- The robot's tool face: joins the last gearbox to whatever tool the user fits.
- Gearbox side: a Ø136 output with its flat face at z = 0; twelve M8 threads on Ø118; one Ø8 hole midway between two of them, for a diamond pin that is pressed into the disc. The fixed Ø156 case begins 7 mm behind that face.
- Tool side: ISO 9409-1-160, that is Ø200 outside, a Ø100 H7 recess, eleven M12 threads and a Ø12 pin hole on Ø160.
- Rim: a Ø8 seat, a quarter turn from the Ø12 pin hole, for the gauge that sets the joint's zero.
- Load: 235 kg, with 0.5 kNm of bending at rest, 0.9 kNm in starts and stops, and 1,900 Nm of peak torque.
- Tools are changed often, by rough hands, in dust.
- Quantity: 1,500 a year.

Threads that strangers use every week need strong steel, so the disc is 42CrMo4, turned from a sawn slug and then drilled, tapped and reamed in a jig.

The tool face lies 28 mm in front of the gearbox. That depth sinks the twelve M8 heads in 16 mm counterbores and leaves 12 mm under them. The counterbores stay 2 mm clear of the Ø100 recess.

Friction carries the torque. 1,900 Nm on Ø118 is 32 kN, and twelve screws at 25 kN with a coefficient of 0.15 hold 45 kN, so they must be class 10.9 or better.

The rim is 18 mm thick, which gives the M12 threads 1.5 diameters. Behind it a Ø150 hub reaches 3 mm over the output to centre the disc, and stops 4 mm short of the fixed case.

The part in CadQuery (millimetres):

```python
"""Tool disc. Here z = 0 is the tool face and z points out to the tool, so the gearbox's output face lies at z = -28."""

import math
import cadquery as cq

CLEAR = 9  # for M8
DOWEL, DOWEL_SINK, TOOL_DOWEL, TOOL_DOWEL_SINK = 8, 12, 12, 10  # ISO 2338 dowels and diamond pins; half of each stands in either piece
GAUGE_D, GAUGE_DEPTH = 8, 9  # each joint has a seat on both links; its zero is where a pin in one touches a disc gauge in the other
CARRIER, OUT_PCD, OUT_COUNT = 136, 118, 12
DISC_THICK = 28
START, EDGE = -DISC_THICK - 3, 1
TOOL_PCD = 160  # ISO 9409-1-160-11-M12

# Corners (radius, z), with each outer corner chamfered
outside = [
    (75 - EDGE, START),
    (75, START + EDGE),
    (75, -18),
    (100 - EDGE, -18),
    (100, -18 + EDGE),
    (100, -EDGE),
    (100 - EDGE, 0),
]
inside = [
    (CARRIER / 2 + EDGE, START),
    (CARRIER / 2, START + EDGE),
    (CARRIER / 2, -DISC_THICK),
    (20 + EDGE, -DISC_THICK),
    (20, -DISC_THICK + EDGE),
    (20, -8 - EDGE),
    (20 + EDGE, -8),
    (50, -8),
    (50, -EDGE),
    (50 + EDGE, 0),
]

disc = (
    cq.Workplane("XZ")
    .polyline(outside + inside[::-1])
    .close()
    .revolve(360, (0, 0, 0), (0, 1, 0))
)

# heads and screws
disc = (
    disc.faces(">Z")
    .workplane(origin=(0, 0, 0))
    .polarArray(OUT_PCD / 2, 15, 360, OUT_COUNT)
    .cboreHole(CLEAR, 14, 16)
)

# tool dowel
disc = (
    disc.faces(">Z")
    .workplane(origin=(0, 0, 0))
    .pushPoints([(TOOL_PCD / 2, 0)])
    .hole(TOOL_DOWEL, TOOL_DOWEL_SINK + 2)
)

# dowel
angle = math.radians(30)
dowel = (
    cq.Workplane("XY", origin=(0, 0, -DISC_THICK))
    .center(OUT_PCD / 2 * math.cos(angle), OUT_PCD / 2 * math.sin(angle))
    .circle(DOWEL / 2)
    .extrude(DOWEL_SINK + 2)
)
disc = disc.cut(dowel)

# gauge 6
gauge = (
    cq.Workplane("XZ", origin=(0, 100.5, -9))
    .circle(GAUGE_D / 2)
    .extrude(GAUGE_DEPTH)
)
disc = disc.cut(gauge)

# tool: M12 threads, right through the disc and into the side of its spigot
threads = (
    cq.Workplane("XY")
    .polarArray(TOOL_PCD / 2, 30, 300, 11)
    .circle(12 / 2)
    .extrude(-35)
)
result = disc.cut(threads, clean=False)
```
